A drone's hollow arm opens into its sealed hull at one end and into a wet motor pod at the other. This part shuts the pod end round the wires.

- Arm: carbon tube with a 28 mm bore. Screw tips enter it through 3.1 mm holes 15 mm from its open end, and the seal must lie further in than these.
- Wires, across and up from the arm's axis: 3.2 mm at (5, 7) and (7.5, 1), 2.6 mm at (5, −5), and three more diametrically opposite.
- The wires already carry plugs at both ends, far larger than themselves.
- It must stay put in vibration, and come out by hand for service.
- Spray, salt, warm air from the speed controllers.
- 160 a year.

The plugs settle the shape: no wire can be threaded through a closed hole. Each of the six holes therefore has a 0.3 mm slit out to the rim, and the wire is laid in sideways.

The bore then has to shut the slits. The disc is 29.8 mm across for a 28 mm bore, so pressing it in takes π x 1.8 = 5.7 mm out of its circumference. The six slits together are only 1.8 mm wide. The same squeeze holds the bung in place without glue.

The holes are 0.3 mm smaller than their wires, 2.9 and 2.3 mm, and grip them.

Silicone stays soft in salt and warmth. The disc is 5 mm thick, laser-cut from sheet with holes and slits in one pass, and short enough to push in beyond the screw tips.

The part in build123d (millimetres):

```python
"""Arm bung."""

import math
from build123d import *

ARM_BORE = 28
BUNG = 5
BUNG_SLIT = 0.3
ARM_LEADS = [(5, 7, 3.2, "red"), (7.5, 1, 3.2, "black"), (5, -5, 2.6, "white")]


def bung_outline():
    """Each lead is laid in through a slit, so that the harness keeps its plugs; the arm's bore presses the slits shut."""
    with BuildSketch() as bung:
        Circle(ARM_BORE / 2 + 0.9)
        for across, up, diameter, _ in ARM_LEADS:
            with PolarLocations(math.hypot(across, up), 2, math.degrees(math.atan2(up, across))):
                Circle(diameter / 2 - 0.15, mode=Mode.SUBTRACT)
                Rectangle(ARM_BORE / 2, BUNG_SLIT, align=(Align.MIN, Align.CENTER), mode=Mode.SUBTRACT)
    return bung.sketch


with BuildPart() as bung:
    extrude(bung_outline(), amount=BUNG)

result = bung.part
```
